Inside the back cushion of an exercise chair, one stiff part carries the foam and holds the cushion to its frame. Positions are from the cushion's middle, upward positive.

- The finished cushion is 430 mm high and 440 mm wide, narrowing to 320 mm at the top, with rounded corners.
- The cover is 1 mm thick, turned round this part's edge and stapled behind.
- The frame has two cross tubes, at −197 and −30 mm. M6 screws come through them from behind at ±150 mm.
- Above the upper tube, a flat tube 96 mm wide backs the middle right to the top.
- The screws go into pronged tee nuts with 19 mm flanges and 8 mm barrels, 11 mm long overall.
- The patient may push back with 2.7 kN, spread over the cushion.
- No hard spot may be felt through the foam. 300 a year.

Staples and pronged nuts both call for wood, and a flat, curved outline for a router, so this is 12 mm plywood cut on a vacuum table. The thickness just swallows the 11 mm tee nuts, and no thread stands out behind.

The outline follows the cushion 3 mm further in, which leaves room for the cover to turn round the edge without a ridge. Four 8 mm holes take the nuts' barrels. On the foam side each has a recess 20 mm wide and 2 mm deep, so the flanges lie flush and the back does not feel them. Pulled from behind, the nuts bed deeper into the wood.

The push goes straight into the cross tubes and the middle tube. The upper corners hang free. The lower recesses come within 5 mm of the edge, the board's weakest spot.

CAD program (FreeCAD, mm):

```python
"""Back board."""

import math
import FreeCAD as App
import Part
from FreeCAD import Vector

Z = Vector(0, 0, 1)
BOTH = (-1, 1)
PLY_T = 12
PLY_INSET = 3
BACK_TIES = (118, 285)
BACK_W = 440
BACK_TOP_W = 320
BACK_L = 430
BACK_MID = 315
BACK_SCREWS = [(sx * 150, z) for z in BACK_TIES for sx in BOTH]


def pin(points, way, d, length):
    """Cylinders that start at the points and run along way."""
    return [Part.makeCylinder(d / 2, length, Vector(*p), way) for p in points]


def outline(points):
    """A face through corners (u, v, radius)."""
    corners = [Vector(u, v, 0) for u, v, r in points]
    arcs = []
    for i, corner in enumerate(corners):
        r = points[i][2]
        back = (corners[i - 1] - corner).normalize()
        ahead = (corners[(i + 1) % len(corners)] - corner).normalize()
        half_angle = back.getAngle(ahead) / 2
        run = r / math.tan(half_angle)
        middle = (back + ahead).normalize() * (r / math.sin(half_angle) - r)
        arcs.append((corner + back * run, corner + middle, corner + ahead * run))

    edges = []
    for i, arc in enumerate(arcs):
        edges.append(Part.Arc(*arc).toShape())
        edges.append(Part.LineSegment(arc[2], arcs[(i + 1) % len(arcs)][0]).toShape())
    return Part.Face(Part.Wire(edges))


def mirrored(half):
    """The corners of an outline that is symmetric about its v axis."""
    return half + [(-p[0], *p[1:]) for p in half[::-1]]


BACK_PLAN = lambda i: mirrored([(BACK_W / 2 - i, i - BACK_L / 2, 40 - i), (BACK_W / 2 - i, 0, 300 - i), (BACK_TOP_W / 2 - i * 0.75, BACK_L / 2 - i, 50 - i)])
BACK_NUTS = [(x, z - BACK_MID) for x, z in BACK_SCREWS]


def cushion_board(plan, nuts):
    board = outline(plan(PLY_INSET)).extrude(Z * PLY_T)
    board = board.cut(pin([(*p, 0) for p in nuts], Z, 8, PLY_T))
    return board.cut(pin([(*p, PLY_T) for p in nuts], -Z, 20, 2))


def make_back_board():
    return cushion_board(BACK_PLAN, BACK_NUTS)


result = make_back_board()
Part.show(result)
```
